- Stiffens the removable hatch over an outdoor electrical cabinet. A 1 mm skin behind it keeps the water out; an 18 mm wide foam gasket lies behind the skin.
- Positions: sideways from the wall's centre line, heights above the ground.
- Wall opening: 580 mm wide from 235 to 389 mm high, narrowing to 140 mm at 606 mm. A floor rail runs behind the wall from 170 to 220 mm.
- Roof shells, when shut, pass in front along 45° edges, from 597 mm either side at 145 mm high to the centre line at 739 mm. The hatch must come off without opening them.
- Isolator handle: 22 mm fitting on the centre line at 455 mm.
- Also a 22 mm stop button, and an antenna 48 mm across on the skin itself, 105 mm to one side at 495 mm.
- Protective earth: an M6 screw through truss and skin on the centre line at 360 mm, its lug behind the skin.
- Ten a year.

The shells' edges leave a triangle of wall, so the hatch follows it: 724 mm wide at the foot, with 45° shoulders up to a 140 mm top at 645 mm. It stays about 15 mm clear of the shells.

It is one flat piece of 3 mm 5052, laser cut and powder coated. The coat is masked round the 6.4 mm hole at 360 mm, so that the earth screw's head sits on bare metal and earths the truss too. Its work is to press the gasket evenly, so most of the metal is in a 28 mm border that covers the 18 mm foam. Twelve screw holes run along it, at most about 200 mm apart. The lower four lie in front of the floor rail.

Inside, 22 mm ribs run from a central triangle to the border and keep the thin skin from drumming. Two 80 mm wide seats on the centre line carry the isolator handle and, at 580 mm, the stop button, so a blow on the button goes into the truss. The antenna sits in an open window, directly on the skin.

The model, in CadQuery:

```python
"""Hatch truss."""

import cadquery as cq

HATCH = [(-362, 183), (362, 183), (362, 357), (70, 645), (-70, 645), (-362, 357)]
HATCH_HEART, HATCH_BORDER, HATCH_RIB, HATCH_T = [(-90, 330), (90, 330), (0, 485)], 28, 22, 3
HATCH_SCREWS = [(s * y, z) for y, z in ((348, 240), (348, 350), (205, 492), (62, 631)) for s in (-1, 1)]
SILL_SCREWS = [(s * y, 197) for y in (85, 255) for s in (-1, 1)]
FITTING_HOLE = 22.3
HATCH_STOP = (0, 580)
HATCH_BOSS = 80
HATCH_EARTH = (0, 360)
DIN_Z = 455
Z = cq.Vector(0, 0, 1)
BOTH = (-1, 1)


def strip(a, b, left, right):
    """Counter-clockwise corners of a band along a line, from `right` to `left` of it."""
    a, b = cq.Vector(*a), cq.Vector(*b)
    side = Z.cross((b - a).normalized())
    return [(p.x, p.y) for p in (a - side * right, b - side * right, b + side * left, a + side * left)]


def windows(border, ribs, width, radius, heart):
    """What a truss leaves open between its border and its ribs, with round corners."""
    cut = cq.Workplane("XY").polyline(HATCH).close().offset2D(-border).extrude(HATCH_T)
    for a, b in ribs:
        cut = cut.cut(cq.Workplane("XY").polyline(strip(a, b, width / 2, width / 2)).close().extrude(HATCH_T))
    cut = cut.cut(cq.Workplane("XY").polyline(heart).close().extrude(HATCH_T))
    return cut.edges("|Z").fillet(radius)


HATCH_HANDLE = (0, DIN_Z)

ribs = [rib for s in BOTH for rib in (((s * 60, 340), (s * 350, 198)), ((s * 20, 395), (s * 225, 495)))]

# seats of the isolator's handle and the stop button
handle_seat = cq.Workplane("XY").center(*HATCH_HANDLE).circle(HATCH_BOSS / 2).extrude(HATCH_T)
stop_seat = (
    cq.Workplane("XY")
    .center(*HATCH_STOP)
    .moveTo(-HATCH_BOSS / 2, 0)
    .threePointArc((0, -HATCH_BOSS / 2), (HATCH_BOSS / 2, 0))
    .lineTo(HATCH_BOSS / 2, HATCH_BOSS / 2)
    .lineTo(-HATCH_BOSS / 2, HATCH_BOSS / 2)
    .close()
    .extrude(HATCH_T)
)

truss = (
    cq.Workplane("XY")
    .polyline(HATCH)
    .close()
    .extrude(HATCH_T)
    .edges("|Z")
    .fillet(4)
    .cut(windows(HATCH_BORDER, ribs, HATCH_RIB, 4, HATCH_HEART))
    .union(handle_seat)
    .union(stop_seat)
)

hatch_holes = (
    cq.Workplane("XY")
    .pushPoints(HATCH_SCREWS + SILL_SCREWS)
    .circle(5.5 / 2)
    .extrude(HATCH_T)
    .pushPoints([HATCH_STOP, HATCH_HANDLE])
    .circle(FITTING_HOLE / 2)
    .extrude(HATCH_T)
    .pushPoints([HATCH_EARTH])
    .circle(6.4 / 2)
    .extrude(HATCH_T)
)

result = truss.cut(hatch_holes)
```
